Where a rudder's Ø10 shaft enters the dry tail of a 200 m underwater vehicle, this part carries and seals it, and must come out from outside together with the shaft. Heights count from the hull's axis: the hull offers a Ø20 bore from 64 to 74 mm, a flat seat at 74 mm in a Ø39.4 pocket and four M3 threads on a 14.5 mm radius, while the rudder's arm tops out at 48.4 mm and the rudder's root needs the flange to end by 77 mm. The shaft runs in two flanged plastic bushes (Ø12 x 7 mm, flange Ø18 x 1) and is pushed sideways with 45 N at 139 mm and inward with 160 N by the sea; 200 a year.

Side load decides the length. With bush centres at 74.5 and 54.5 mm, 45 N at 139 mm puts 45 × 84.5/20 = 190 N on the outer bush, 2.7 MPa on its bore, which a plastic bush bears easily. So the body runs from 52 to 77 mm.

I turn it from 6061-T6, with body, bore, grooves and inner bush seat in one chucking and the outer seat in a collet on that body, so that bushes and seals share an axis, and anodise it. The bushes press into Ø12 seats from both ends. Between them the bore is 10.4 mm, clear of the shaft, with two grooves for 10 x 2 rings.

A third ring, outside, seals the body in the hull's bore at 67 to 69.7 mm. Between its groove and the inner one 1.8 mm of wall remains. The 3 mm flange sits on the hull's seat, so the sea presses it home and the four countersunk M3 only keep it there.

The model, in CadQuery:

```python
"""Seal cartridge. Two bushes with two rings between them; it comes out with its shaft."""

import cadquery as cq

CLEARANCE = {3: 3.4, 4: 4.5, 5: 5.5, 6: 6.6}
SUNK_HEAD = 2.24  # ISO 10642 head, in thread diameters
EDGE = 0.5  # broken edges and lead-ins
SLIDE_FIT = 0.04  # off the diameter of the body, to slide into the hull's bore
GROOVE_DEPTH = 1.6
GROOVE_W = 2.7
SHAFT_D = 10
CARTRIDGE_D, CARTRIDGE_FOOT_Z, CARTRIDGE_SEAT_Z, CARTRIDGE_TOP_Z, CARTRIDGE_FLANGE_D = 20, 52, 74, 77, 39
CARTRIDGE_BORE_D = 10.4
CARTRIDGE_SCREW_R = 14.5
SHAFT_SEALS, CARTRIDGE_SEAL_Z = (60.4, 66), 67
BUSH_D = 12
BUSH_L = 7


def groove(start, width, land_r, floor_r):
    return [(land_r, start), (floor_r, start), (floor_r, start + width), (land_r, start + width)]


r, flange, bore, seat = (CARTRIDGE_D - SLIDE_FIT) / 2, CARTRIDGE_FLANGE_D / 2, CARTRIDGE_BORE_D / 2, BUSH_D / 2
foot, top, lead = CARTRIDGE_FOOT_Z, CARTRIDGE_TOP_Z, 0.3
seals = [p for z in SHAFT_SEALS for p in groove(z, GROOVE_W, bore, SHAFT_D / 2 + GROOVE_DEPTH)]

profile = [
    (seat, foot + lead), (seat + lead, foot), (r - EDGE, foot), (r, foot + 2),
    *groove(CARTRIDGE_SEAL_Z, GROOVE_W, r, CARTRIDGE_D / 2 - GROOVE_DEPTH), (r, CARTRIDGE_SEAT_Z),
    (flange, CARTRIDGE_SEAT_Z), (flange, top - EDGE), (flange - EDGE, top), (seat + lead, top), (seat, top - lead),
    (seat, top - BUSH_L + EDGE), (bore, top - BUSH_L + EDGE), *seals[::-1],
    (bore, foot + BUSH_L - EDGE), (seat, foot + BUSH_L - EDGE),
]

cartridge = (
    cq.Workplane("XZ")
    .polyline(profile)
    .close()
    .revolve(360, (0, 0), (0, 1))
    .faces(">Z")
    .workplane(origin=(0, 0, top))
    .polarArray(CARTRIDGE_SCREW_R, 45, 360, 4)
    .cskHole(CLEARANCE[3], SUNK_HEAD * 3, 90, depth=top - CARTRIDGE_SEAT_Z)
)

result = cartridge
```
